The pilot switches a small drone on through its top cover, by pressing a switch on a circuit board well below.
1. Heights are from the board's top face, on the switch's axis.
2. The switch's plunger is 3.5 mm round and ends in a 2.4 mm square stem from 4.3 to 7.3 mm. It travels 0.3 mm at about 2 N.
3. The cover has an oval hole, 20.4 × 18.4 mm. Round it, the cover's underside is flat at 17 mm, out to 1.6 mm beyond a 20 × 18 oval. Its outer face is at about 19 mm.
4. A thumb must find the button by touch.
5. Pressing on the cover must not work the switch, and the button must not fall out.
6. 30,000 a year, fitted by hand before the cover goes on.

The job is to bridge about 12 mm between stem and cover, stay captive, and leave the switch alone when the cover bends.

I mould it in ABS as a hollow 20 × 18 mm oval, which leaves 0.2 mm all round in the hole. Its domed top stands 1.5 mm above the cover, so a thumb finds it. A flange 1.2 mm wider than the oval lies under the cover and traps the button. The flange's top is at 16.6 mm, so the cover can sink 0.4 mm before it touches.

A square tube runs down from the roof to 4.3 mm, where the stem begins. Its bore is 2.55 mm at the mouth, and its 0.5° draft narrows it to 2.50 mm at the stem's tip. That is 0.1 mm wider than the 2.4 mm stem, and the tube rests unstretched on the plunger's round shoulder. A press fit with 2.38 mm at the mouth would narrow to 2.33 mm at the stem's tip. There the stem would stretch the tube by 0.07 / 2.33 = 3% for good, and ABS should stay within about 1%, so the tube might crack. A parallel bore would not surely cure it: 1% of 2.4 mm is 0.024 mm, and bore and stem vary by more than that from part to part. The flange alone keeps the button in, and it may rattle by up to 0.4 mm. Until the cover is on, the button can drop off its stem, so it is fitted last before the cover, with the drone upright. The tube wall is 1.1 mm at the mouth. The mould parts under the flange, and both hollows open downward, so no slide is needed.

The part in CadQuery (millimetres):

```python
"""Button. The board's top face is at z = 65, and the switch's axis at x = -51, y = 0."""

import math
import cadquery as cq

WALL = 1.2
RIB_DRAFT = 0.5
BELLY = 14
CROWN = BELLY + 70
BUTTON_X = -51
BUTTON_SIZE = (20, 18)
BUTTON_SEAT, BUTTON_PLAY = CROWN - 2, 0.4  # the play keeps the cover from pressing the switch
FLIGHT_Z, FLIGHT_THICK = 64, 1.0
SWITCH_H, SWITCH_STEM = 7.3, (2.4, 3)  # the square end of its plunger: side, length


def button_outline(margin, z):
    return cq.Wire.makeEllipse(
        BUTTON_SIZE[0] / 2 + margin,
        BUTTON_SIZE[1] / 2 + margin,
        cq.Vector(BUTTON_X, 0, z),
        cq.Vector(0, 0, 1),
        cq.Vector(1, 0, 0),
    )


seat = BUTTON_SEAT - BUTTON_PLAY
cap = cq.Solid.makeLoft(
    [button_outline(m, z) for m, z in ((0, seat), (-0.05, CROWN + 0.1), (-0.8, CROWN + 0.7), (-2.6, CROWN + 1.2), (-5.5, CROWN + 1.5))],
    True,
)
flange = (
    cq.Workplane("XY", origin=(BUTTON_X, 0, seat - WALL))
    .ellipse(BUTTON_SIZE[0] / 2 + 1.2, BUTTON_SIZE[1] / 2 + 1.2)
    .extrude(WALL)
)
hollow = cq.Solid.makeLoft([button_outline(-1.2, seat - WALL), button_outline(-1.3, CROWN - 0.3)], True)

# a square tube that stands loose on the shoulder of the switch's plunger; half its bore at the mouth clears the stem, draft and all
foot, half = FLIGHT_Z + FLIGHT_THICK + SWITCH_H - SWITCH_STEM[1], SWITCH_STEM[0] / 2 + 0.075
side = 2 * (half + 1.1)
top_side = side + 2 * (CROWN - foot) * math.tan(math.radians(RIB_DRAFT))
tube = (
    cq.Workplane("XY", origin=(BUTTON_X, 0, foot))
    .rect(side, side)
    .workplane(offset=CROWN - foot)
    .rect(top_side, top_side)
    .loft(ruled=True)
)
bore = (
    cq.Workplane("XY", origin=(BUTTON_X, 0, foot))
    .rect(2 * half, 2 * half)
    .extrude(CROWN - 0.3 - foot, taper=RIB_DRAFT)
)

result = cq.Workplane(obj=cap).union(flange).cut(cq.Workplane(obj=hollow)).union(tube).cut(bore)
```
